Beside a robot's lift screw stands an upright that carries one of two guide rails. Datum: x back from the shaft, y sideways, z up from the spindle housing's underside.

Requirements:
- Bolt to the housing's side at y = -66, which is 60 high and ends at x = 146. M6 threads at x = 100 and 134, z = 14, 33 and 52.
- Rail on the inner face, also at y = -66: eight M5 threads, 9 deep, at x = 114, z = 109 to 529 every 60.
- Top plate rests at z = 572.5; its M4 screws come down at x = 92, 114, 136, y = -70 and reach 12.5 mm below it.
- If the gripper jams, the carriage tips this rail with 137 N m in the x-z plane.
- Room: outward to y = -80 with screw heads, but only to y = -77.5 from x = 80 to 86, where the tower cover's screws end; forward to x = 25; backward to x = 147, where the arm's brace plate begins. Below z = 89 the arm narrows: outward only to y = -75, and forward to a line from x = 40 at z = 89 to x = 70 at z = 0.
- Dry, indoors; 300 a year.

The rail is only as straight as the face behind it, so I take 6061 plate, face both sides and rout the outline. Eight millimetres centres the top screws' M4 threads in the edge at y = -70 and lets an M5 x 16 screw reach 8 mm into the rail.

The tipping moment lies in the plate's own plane, where it is deep: 114 mm over most of its height. Just above the housing it is still 85 mm wide, and 137 N m gives 137,000 / (8 × 85² / 6) = 14 MPa. Stiffness sets the width, not strength.

At the foot the front edge slopes back from x = 30 to x = 84, which keeps it clear of the narrowing arm. The foot starts 2 mm above the housing's underside. The six housing screws are countersunk in the outer face, and the top edge has three M4 threads 14 deep.

The model, in CadQuery:

```python
"""Left tower wall."""

import cadquery as cq

PITCH = {3: 0.5, 4: 0.7, 5: 0.8, 6: 1, 8: 1.25, 10: 1.5, 12: 1.75, 16: 2}
TAP_DRILL = {3: 2.5, 4: 3.3, 5: 4.2, 6: 5, 8: 6.8, 10: 8.5, 12: 10.2, 16: 14}
CLEAR = {3: 3.4, 4: 4.5, 5: 5.5, 6: 6.6, 8: 9, 10: 11}
COUNTERSINK = {3: 6.9, 4: 9.2, 6: 14, 8: 18.2}
FRAME_Z = 543
NOSE_BOSS_H = 27
TOWER_TOP = 1159
SHEET_T = 1.5
HOUSING_BOSS_H = 15
HOUSING_SEAT = 12
TOP_PLATE_T = 12
TOP_SCREWS_X = (92, 114, 136)
WALL_T, WALL_FRONT, WALL_FOOT, WALL_BACK, WALL_LIFT, WALL_KNEE, WALL_R = 8, 30, 84, 144, 2, 125, 3
WALL_SCREW_X, WALL_SCREW_Z = (100, 134), (12, 31, 50)
RAIL_X = 114
RAIL_L = 505
RAIL_PITCH = 60
RAIL_HOLES = 8
Z_HOUSING = FRAME_Z + NOSE_BOSS_H - HOUSING_SEAT + HOUSING_BOSS_H
Z_WALL = Z_HOUSING + WALL_LIFT
Z_LID = TOWER_TOP - SHEET_T
Z_TOP_PLATE = Z_LID - TOP_PLATE_T
WALL_H, Z_RAIL = Z_TOP_PLATE - Z_WALL, Z_TOP_PLATE - 1 - RAIL_L / 2

WALL_SCREWS = [(x, z) for x in WALL_SCREW_X for z in WALL_SCREW_Z]
TOP_SCREWS = [(x, WALL_T / 2) for x in TOP_SCREWS_X]
TOP_SCREW_D, TOP_THREAD_L = 4, 14


def wall_outline():
    """A tower wall in the flat: x back from the shaft, y up from its foot."""
    points = [(WALL_FOOT, 0), (WALL_BACK, 0), (WALL_BACK, WALL_H), (WALL_FRONT, WALL_H), (WALL_FRONT, WALL_KNEE)]
    return cq.Sketch().polygon([*points, points[0]]).vertices().fillet(WALL_R)


plate = cq.Workplane("XY").placeSketch(wall_outline()).extrude(WALL_T)

# housing screws
plate = (
    plate.faces(">Z").workplane(origin=(0, 0, 0))
    .pushPoints(WALL_SCREWS)
    .cskHole(CLEAR[6], COUNTERSINK[6], 90)
)

# rail screws
plate = (
    plate.faces(">Z").workplane(origin=(RAIL_X, Z_RAIL - Z_WALL, 0))
    .rarray(1, RAIL_PITCH, 1, RAIL_HOLES)
    .hole(CLEAR[5])
)

# top plate screws: thread, then the tap drill beyond it
top = cq.Workplane("XZ", origin=(0, WALL_H, 0)).pushPoints(TOP_SCREWS)
threads = top.circle(TOP_SCREW_D / 2).extrude(TOP_THREAD_L)
cores = top.circle(TAP_DRILL[TOP_SCREW_D] / 2).extrude(TOP_THREAD_L + 3 * PITCH[TOP_SCREW_D])

result = plate.cut(threads).cut(cores)
```
